- Two charge-air pipes run over a diesel engine. Each is held by one pillar, which moves with the engine.
- Datum: the top of a boss on the engine, 38 mm across, with an M16 x 2 thread 28 mm deep.
- The pipe's lug rests on the pillar 300 mm above the datum. It is 5 mm aluminium, 40 mm wide, with an 11 mm hole on the boss's axis. The pipe's own axis is 330 mm up and 42 mm to one side.
- Load: pipe and its share of the hoses weigh about 1.1 kg. Allow 5 g of shaking, 1.1 × 5 × 9.81 = 54 N, at the pipe's axis. The hoses carry the thrust of the air pressure.
- The engine excites at 25 and 50 Hz.
- Oil mist; the hotter pipe reaches 160 °C.
- 400 a year.

A 300 mm post on a shaking engine must first be stiff. I take S235 hexagon bar, 30 mm across flats. Its stiffness at the pipe is 3 × 210,000 × 48,700 / 330³ = 854 N/mm, which with 1.5 kg moving puts the resonance near 120 Hz. A 20 mm hexagon would come to about 57 Hz, too close to the engine's 50.

The bar is sawn and turned at both ends, and its flats take the spanner. Its corners measure 34.6 mm, so the shoulder sits wholly on the 38 mm boss.

The foot is an M16 stud, 24 mm long. A relief 6 mm wide and 13 mm in diameter lets the shoulder seat. Even if that neck took all the bending, it would see 54 × 336 / (π × 13³ / 32) = 84 MPa.

The top has an M8 thread 24 mm deep. An M8 x 25 flange bolt goes 20 mm in, and the lug's 11 mm hole lets the pipe find its place. The bolt's 18 mm flange covers that hole even when the bolt sits 1.5 mm off its centre; a plain M8 head, 13 mm across flats, would not. Zinc plating keeps rust off.

CAD program (CadQuery, mm):

```python
"""Pipe pillar."""

import math

import cadquery as cq

TAP_DRILL = {4: 3.3, 5: 4.2, 6: 5, 8: 6.8, 10: 8.5, 12: 10.2, 18: 16.5}
TAP_RUN_OUT = 5
CRANK_Z = 720
HEAD_TOP = 450
CHARGE_BORE = 50
CHARGE_TOP = 1500
PILLAR_FLATS = 30
PILLAR_STUD = (16, 24)
PILLAR_RELIEF = (13, 6)
PIPE_LUG_T = 5

PILLAR_L = CHARGE_TOP - CHARGE_BORE // 2 - PIPE_LUG_T - CRANK_Z - HEAD_TOP

(thread, length), (root, width) = PILLAR_STUD, PILLAR_RELIEF

# Stud with its chamfered end and thread relief
stud = (
    cq.Workplane("XY", origin=(0, 0, -length))
    .circle(thread / 2)
    .extrude(length - width)
    .faces("<Z")
    .edges()
    .chamfer((thread - root) / 2)
    .faces(">Z")
    .workplane()
    .circle(root / 2)
    .extrude(width)
)

# Hexagonal body, with a tapped hole and the drill's run-out beyond it
pillar = (
    cq.Workplane("XY")
    .polygon(6, PILLAR_FLATS / math.cos(math.pi / 6))
    .extrude(PILLAR_L)
    .faces(">Z")
    .workplane()
    .cboreHole(TAP_DRILL[8], 8, length, length + TAP_RUN_OUT)
    .union(stud)
)

result = pillar
```
